- Lowest body of a laser cutting head: it feeds cutting gas round the beam and carries the tip.
- Zero is the flat face above it; depths run down. That face has three M3 threads on a 36 mm circle, and a collar of 48 mm bore hangs 5.5 mm below it.
- Four M3 set screws in the collar, at depth 2.7, must be able to shift this part by 1 mm each way to centre it on the beam.
- An O-ring of 24 × 2 mm seals the upper joint.
- The tip's ceramic holder screws in from below, M14 × 1, with a 20 mm head seated at depth 22.5 and 7 mm of thread.
- Two M5 fittings at depth 11.5, 34° apart: gas, and a probe whose pin reaches 18 mm to an 8 mm sleeve on the axis.
- Gas at 10 bar; spatter below.
- 1,000 a year.

Nearly every face is round, so I turn it from 6061 bar, drill and tap it, and anodise it black.

The body is 46 mm across, which leaves 1 mm all round in the 48 mm collar. The three screw holes are 5 mm wide for M3, so they allow the same shift. An M3 head is only 5.5 mm across and would lose its seat on one side, so each screw needs a 9 × 0.8 mm washer; the 11.5 mm recesses leave the washers 1.25 mm all round. The screws clamp once the beam is centred.

Gas at 10 bar acts inside the 28 mm seal recess: 616 mm² × 1 N/mm² = 616 N, or about 205 N a screw. The recess is 1.5 mm deep and squeezes the 2 mm O-ring by 25%.

Inside, a 22 mm chamber lets the gas spread before it reaches the tip, then narrows to the M14 thread. The ports have flats 22 mm from the axis, which is where the probe's 18 mm pin just reaches the sleeve.

The screw heads and their washers, 3.8 mm high together, sit in 4 mm deep recesses, so they don't stand out below the end face, and the lower edge is bevelled.

The model, in build123d:

```python
"""Nozzle. z runs up along the axis; the brief's zero, the upper face, lies at z = -108.5."""

import math
from typing import NamedTuple
from build123d import *

def polar(radius, angle, centre=(0, 0)):
    return (centre[0] + radius * math.cos(math.radians(angle)), centre[1] + radius * math.sin(math.radians(angle)))


def bolt_circle(diameter, count, start=0, centre=(0, 0)):
    return [polar(diameter / 2, start + 360 * k / count, centre) for k in range(count)]


def between(a, b, share):
    return tuple(p + (q - p) * share for p, q in zip(a, b))


def stepped(start, *steps):
    """The (diameter, z) corners of a stepped shaft or bore, from each step's diameter and end."""
    points = []
    for diameter, end in steps:
        points += [(diameter, start), (diameter, end)]
        start = end
    return points


def under(z):
    """A face that looks down; its own y runs toward -y."""
    return Plane((0, 0, z), (1, 0, 0), (0, 0, -1))


def flank(side, x, y=0, z=0):
    """A face that looks toward +x (side 1) or -x (-1), x out from the middle."""
    return Plane((side * x, y, z), (0, side, 0), (side, 0, 0))


class Round(NamedTuple):
    """A turned shape: (diameter, z) corners outside and inside, both with z rising, and its edge chamfer."""
    outside: list
    inside: list = []
    edge: float = 0.5


class Bore(NamedTuple):
    """Round cuts into a face. kind: hole, thread, dowel (reamed H7), slot (drawn out along the face's x), seat (bored H7), tight (bored M7) or room (flat-bottomed)."""
    kind: str
    face: Plane
    spots: list
    d: float
    depth: float
    cored: float = 0
    pitch: float = 0

    @property
    def size(self):
        return self.d - TIGHT * (self.kind == "tight")


MIDDLE = [(0, 0)]
LEAD_IN = 0.5
SLIP = 0.04
REAM_STOCK, REAM_TAIL = 0.2, 0.8
TIGHT = 0.01
PITCH = {3: 0.5, 4: 0.7, 5: 0.8, 6: 1, 8: 1.25, 10: 1.5}
DOWEL_TRAVEL = 0.5  # room either way in a slot for a dowel; this part has none
BEAM = 22
NOZZLE_END = -131
NOZZLE_TOP = -108.5
GAS_SEAL = 1.5
NOZZLE_SCREWS = bolt_circle(36, 3)
NOZZLE_SEAT = -127
INSULATOR_D = 14
PROBE_TURN = 34
NOZZLE = Round([(38, NOZZLE_END)] + stepped(NOZZLE_SEAT, (46, NOZZLE_TOP)),
               stepped(NOZZLE_END, (INSULATOR_D - 1, -125)) + stepped(-123.4, (BEAM, NOZZLE_TOP - GAS_SEAL), (28, NOZZLE_TOP)), 0.3)
GAS_PORT_Z = -120
PORT_FACE = 22


def hull(*circles, inset=0):
    """The outline stretched round circles (x, y, radius), listed anticlockwise."""
    circles = [(x, y, r - inset) for x, y, r in circles]
    normals = [math.degrees(math.atan2(b[1] - a[1], b[0] - a[0]) - math.acos((a[2] - b[2]) / math.dist(a[:2], b[:2])))
               for a, b in zip(circles, circles[1:] + circles[:1])]
    edges = []
    for k, (a, b) in enumerate(zip(circles, circles[1:] + circles[:1])):
        sweep_angle = (normals[k] - normals[k - 1]) % 360
        edges.append(Edge.make_three_point_arc(*(polar(a[2], normals[k - 1] + sweep_angle * t, a) for t in (0, 0.5, 1))))
        edges.append(Edge.make_line(polar(a[2], normals[k], a), polar(b[2], normals[k], b)))
    return Face(Wire(edges))


def rounded(points, radius=0):
    """A polygon, its corners rounded."""
    if sum(a[0] * b[1] - a[1] * b[0] for a, b in zip(points, points[1:] + points[:1])) < 0:
        points = points[::-1]
    face = Face(Wire.make_polygon(points))
    return face.fillet_2d(radius, face.vertices()) if radius else face


def slab(outline, start, end, edge=0, on=Plane.XY):
    """An outline raised without draft; edge rounds both rims."""
    with BuildPart() as block:
        extrude(outline, amount=abs(end - start), dir=(0, 0, 1))
        if edge:
            ends = block.faces().sort_by(Axis.Z)
            fillet(ends[0].edges() + ends[-1].edges(), edge)
    return on.location * Pos(0, 0, min(start, end)) * block.solid()


def half_section(shape):
    """The (radius, z) corners of a turned shape, with its square edges chamfered."""
    low, high = shape.outside[0][1], shape.outside[-1][1]
    inside = shape.inside[::-1] or [(0, high), (0, low)]
    if inside[0][1] < high:
        inside = [(0, high), (0, inside[0][1])] + inside
    if inside[-1][1] > low:
        inside = inside + [(0, inside[-1][1]), (0, low)]
    ring, points = [(d / 2, z) for d, z in shape.outside + inside], []
    for before, here, after in zip(ring[-1:] + ring, ring, ring[1:] + ring[:1]):
        back, on = math.dist(before, here), math.dist(here, after)
        turn = ((here[0] - before[0]) * (after[1] - here[1]) - (here[1] - before[1]) * (after[0] - here[0])) / (back * on)
        size = min(shape.edge, 0.4 * back, 0.4 * on)
        points += [between(here, before, size / back), between(here, after, size / on)] if turn > 0.999 and here[0] and size > 0.15 else [here]
    return points


def spun(points):
    with BuildPart() as body:
        revolve(Plane.XZ * rounded(points), Axis.Z)
    return body.part


def cutters(bores):
    """The rooms of bores; threads and dowel holes have their run-out below, seats their lead-in."""
    rooms = []
    for bore in bores:
        r, pitch = bore.size / 2, bore.pitch or PITCH.get(bore.d)
        points = [(r, 0), (r, -bore.depth)]
        if bore.kind == "thread":
            points += [(r - pitch / 2, -bore.depth), (r - pitch / 2, -bore.depth - 2 * pitch)]
        if bore.kind in ("dowel", "slot"):
            points += [(r - REAM_STOCK / 2, -bore.depth), (r - REAM_STOCK / 2, -bore.depth - REAM_TAIL)]
        if bore.kind in ("seat", "tight"):
            points[:1] = [(r + LEAD_IN, 0), (r, -LEAD_IN)]
        room = spun([(0, 0), *points, (0, points[-1][1])])
        if bore.kind == "slot":
            room += slab(dowel_slot(bore.d), -bore.depth, 0)
        rooms += [bore.face.location * Pos(*spot) * room for spot in bore.spots]
    return rooms


def dowel_slot(dowel):
    return hull(*((way * DOWEL_TRAVEL, 0, (dowel + SLIP) / 2) for way in (-1, 1)))


TIP_THREAD = [Bore("thread", under(NOZZLE_END), MIDDLE, INSULATOR_D, 9, pitch=1)]
NOZZLE_PORTS = [Plane(Rot(0, 0, turn) * flank(-1, PORT_FACE, 0, GAS_PORT_Z).location) for turn in (0, PROBE_TURN)]
PORT_BORES = [bore for port in NOZZLE_PORTS for bore in (Bore("room", port.offset(2), MIDDLE, 9, 2), Bore("thread", port, MIDDLE, 5, 6), Bore("hole", port, MIDDLE, 3, 13))]
NOZZLE_BORES = [Bore("room", under(NOZZLE_END), NOZZLE_SCREWS, 11.5, NOZZLE_SEAT - NOZZLE_END), Bore("hole", under(NOZZLE_SEAT), NOZZLE_SCREWS, 5, 20)]
shape = NOZZLE
bores = NOZZLE_BORES + PORT_BORES + TIP_THREAD

with BuildPart() as piece:
    with BuildSketch(Plane.XZ):
        Polygon(*half_section(shape), align=None)
    revolve(axis=Axis.Z)
    if bores:
        add(cutters(bores), mode=Mode.SUBTRACT)

result = piece.part
```
